Behind each contact disc of a vacuum interrupter sits a carrier that leads current from the stem to the disc and, on the way, makes a magnetic field along the axis. Two identical carriers face each other; together they should give about 4 µT per ampere in a 12 mm gap.

Heights run from the disc's back toward the stem.

- Disc: 64 mm across, located by a 2 x 6 mm pin that stands 1.5 mm into it, 28.5 mm from the axis at 11°. Its 12 radial slots, 2.5 mm wide, run out to the edge; the nearest lie 15° either side of the pin.
- Spool between disc and carrier: stainless steel, so that little current takes the short way through it; 16 mm long, 38 mm flanges, with a spigot 9.8 x 2 mm at each end.
- Stem: shoulder at 27 mm, 32 or 38 mm across, with a spigot 9.8 mm wide and 8 mm long.
- The spool takes the 3.2 kN closing force to the carrier's floor.
- 1,250 A steady, 31.5 kA fault.
- It must pass a 72 mm bore at assembly.
- Yearly need: 12,000.

To make an axial field, the current has to travel round the axis before it reaches the disc. A cup with slanted slots does this in one piece. Oxygen-free copper keeps the loss down; the cup is forged, turned all over and sawn.

The cup is 64 mm across with a 50 mm bore, so its wall is 7 mm. Six slots, 2 mm wide, lie at 25° to the rim; the line of each straight root passes 12 mm from the axis. Each finger between them turns the current by about a quarter turn. The slots are plane, so a saw on a tilted fixture cuts them.

Where a slot meets the rim it would leave a feather edge. A groove 2.5 mm wide and 1 mm deep blunts it to about 0.5 mm.

The floor is 11 mm thick. Its 10 mm bore takes 2 mm of the spool and 8 mm of the stem, with 1 mm between them. The outer back edge is rounded 6 mm to ease the field.

CAD program (FreeCAD, mm):

```python
"""Contact carrier."""

import math

import FreeCAD as App
import Part
from FreeCAD import Vector

CONTACT_D, SPIGOT_D = 64, 10
CUP_H, CUP_SIDE_H, CUP_BASE_D, CUP_BORE, CUP_DEPTH, CUP_R, CUP_BACK_R = 27, 23, 40, 50, 16, 2, 6
CUP_SLOTS, CUP_SLOT_W, CUP_SLOT_ANGLE, CUP_SLOT_ROOT, CUP_SLOT_Z = 6, 2, 25, 12, 7.5
MOUTH_W, MOUTH_DEPTH = 2.5, 1  # a groove along each slot's mouth blunts the finger's tip
MOUTH_AT = (CUP_SLOT_Z - MOUTH_DEPTH) / math.tan(math.radians(CUP_SLOT_ANGLE))
PIN_L = 6
PIN_HOLE = 2.2
PIN_PROUD = 1.5
PIN_ANGLE = 11  # the pin lays a slot of the disc over each slot of the cup, so that no ring is closed
ORIGIN, X_AXIS, Z_AXIS = Vector(0, 0, 0), Vector(1, 0, 0), Vector(0, 0, 1)


def arc_points(x, z, radius, end):
    """Start, middle and end of an arc about (x, z) in the XZ plane, from +x round to the angle end."""
    return [Vector(x + radius * math.cos(a), 0, z + radius * math.sin(a)) for a in (0, end / 2, end)]


def around(shape):
    """The shape at each of the cup's slots."""
    return [shape.rotated(ORIGIN, Z_AXIS, i * 360 / CUP_SLOTS) for i in range(CUP_SLOTS)]


r = CONTACT_D / 2
back_turn = math.atan2(r - CUP_BASE_D / 2, CUP_H - CUP_SIDE_H)  # from the side to the sloping back
back_z = CUP_SIDE_H - CUP_BACK_R * math.tan(back_turn / 2)
bore_arc = arc_points(CUP_BORE / 2 - CUP_R, CUP_DEPTH - CUP_R, CUP_R, math.pi / 2)[::-1]
back_arc = arc_points(r - CUP_BACK_R, back_z, CUP_BACK_R, back_turn)

section = Part.Wire([
    Part.makeLine(Vector(SPIGOT_D / 2, 0, CUP_DEPTH), bore_arc[0]),
    Part.Arc(*bore_arc).toShape(),
    Part.makeLine(bore_arc[2], Vector(CUP_BORE / 2, 0, 0)),
    Part.makeLine(Vector(CUP_BORE / 2, 0, 0), Vector(r, 0, 0)),
    Part.makeLine(Vector(r, 0, 0), back_arc[0]),
    Part.Arc(*back_arc).toShape(),
    Part.makeLine(back_arc[2], Vector(CUP_BASE_D / 2, 0, CUP_H)),
    Part.makeLine(Vector(CUP_BASE_D / 2, 0, CUP_H), Vector(SPIGOT_D / 2, 0, CUP_H)),
    Part.makeLine(Vector(SPIGOT_D / 2, 0, CUP_H), Vector(SPIGOT_D / 2, 0, CUP_DEPTH)),
])
cup = Part.Face(section).revolve(ORIGIN, Z_AXIS, 360)

# slanted slots make the wall a coil
slot = Part.makeBox(r, 3 * r, CUP_SLOT_W, Vector(CUP_SLOT_ROOT, -1.5 * r, -CUP_SLOT_W / 2))
slot = slot.rotated(ORIGIN, X_AXIS, CUP_SLOT_ANGLE).translated(Vector(0, 0, CUP_SLOT_Z))
cup = cup.cut(around(slot))

mouth = Part.makeBox(r, MOUTH_W, MOUTH_DEPTH, Vector(CUP_SLOT_ROOT, -MOUTH_AT - MOUTH_W / 2, 0))
cup = cup.cut(around(mouth))

pin_hole = Part.makeCylinder(PIN_HOLE / 2, PIN_L - PIN_PROUD, Vector((CONTACT_D + CUP_BORE) / 4, 0, 0))
cup = cup.cut(pin_hole.rotated(ORIGIN, Z_AXIS, PIN_ANGLE))

result = cup
Part.show(result)
```
